A hydraulic pull cylinder balances a robot's arm. Its barrel and its rear eye need a piece between them; that's yours.

Datum is the eye's bearing axis. The eye is a 36 mm thick steel plate that ends in a flat face, 80 mm wide, at 68 mm. The barrel is an 80 mm steel tube with a 60 mm bore, threaded M80 × 2. Its end comes to 85 mm, and the thread runs to 134 mm. The barrel must be free to turn up to one turn back at assembly, so that the vessels on its far end stand right. A 15 mm thick slotted nut, on the same thread, then locks it.

The cylinder pulls the joint apart with up to 53 kN. The space behind the piston holds only air, and must breathe through a small M8 × 1 filter. 500 a year.

Tension, adjustment and breathing meet in one cup, turned from S355 bar because that welds well to the eye.

It is 100 mm across and runs from 68 to 114 mm. A 16 mm floor faces the eye. Above it, 24 mm of M80 × 2 thread takes the barrel; taking half the thread's cylinder as shear area, 53 kN gives 53,000 / 3,016 = 18 MPa. At the 81 mm relief under the thread, the wall bears 53,000 / 2,701 mm² = 20 MPa. The relief lets the tool run out, and the barrel reach the floor before it is backed off. The flat rim at 114 mm is the face for the lock nut, which still has thread beyond it.

The floor is thick enough to hide the air's way: a 5 mm hole, 24 mm off the axis, meets a 4 mm passage from the filter's port in the side. The filter so stands outside, where it can be changed.

The model, in FreeCAD:

```python
"""Barrel foot."""

import FreeCAD as App
import Part
from FreeCAD import Vector

BARREL_D = 80
BARREL_Z = (85, 395)
FOOT_CAP = (100, 68, 114)
FOOT_RELIEF = 6
FOOT_FLOOR = BARREL_Z[0] - 1


def turned(profile):
    """The solid that a profile of corners (r, z) sweeps about the Z axis."""
    points = [Vector(r, 0, z) for r, z in profile]
    face = Part.Face(Part.makePolygon(points + points[:1]))
    return face.revolve(Vector(0, 0, 0), Vector(0, 0, 1), 360)


def hole(at, way, d, depth, tap=0, tap_depth=0):
    """The bit for a hole that starts at a point and runs along way."""
    thread = [(tap / 2, -1), (tap / 2, tap_depth), (d / 2, tap_depth)] if tap else [(d / 2, -1)]
    bit = turned([(0, -1), *thread, (d / 2, depth), (0, depth + 0.3 * d)])
    bit.Placement = App.Placement(at, App.Rotation(Vector(0, 0, 1), way))
    return bit


def port_holes(at, way, depth):
    """An M8 x 1 port for a grease nipple or a breather, and the 4 mm passage behind it."""
    m, pitch, length = 8, 1, 9
    return [
        hole(at, way, m - pitch, length + 3 * pitch, m, length),
        hole(at + way * 10, way, 4, depth - 10),
    ]


def barrel_foot_profile():
    d, z0, z1 = FOOT_CAP
    r, floor = BARREL_D / 2, FOOT_FLOOR
    return [(0, z0), (d / 2 - 1, z0), (d / 2, z0 + 1), (d / 2, z1 - 1), (d / 2 - 1, z1), (r, z1), (r, floor + FOOT_RELIEF), (r + 0.5, floor + FOOT_RELIEF), (r + 0.5, floor), (0, floor)]


BREATHER, BREATHER_AT = Vector(-FOOT_CAP[0] / 2, 0, (FOOT_CAP[1] + FOOT_FLOOR) / 2), 24


def barrel_foot_holes():
    """The way from the room behind the piston to its filter."""
    port = port_holes(BREATHER, Vector(1, 0, 0), FOOT_CAP[0] / 2 - BREATHER_AT + 2)
    down = hole(Vector(-BREATHER_AT, 0, FOOT_FLOOR), Vector(0, 0, -1), 5, FOOT_FLOOR - BREATHER.z + 2.5)
    return port + [down]


foot = turned(barrel_foot_profile())
for bit in barrel_foot_holes():
    foot = foot.cut(bit)

result = foot.removeSplitter()
Part.show(result)
```
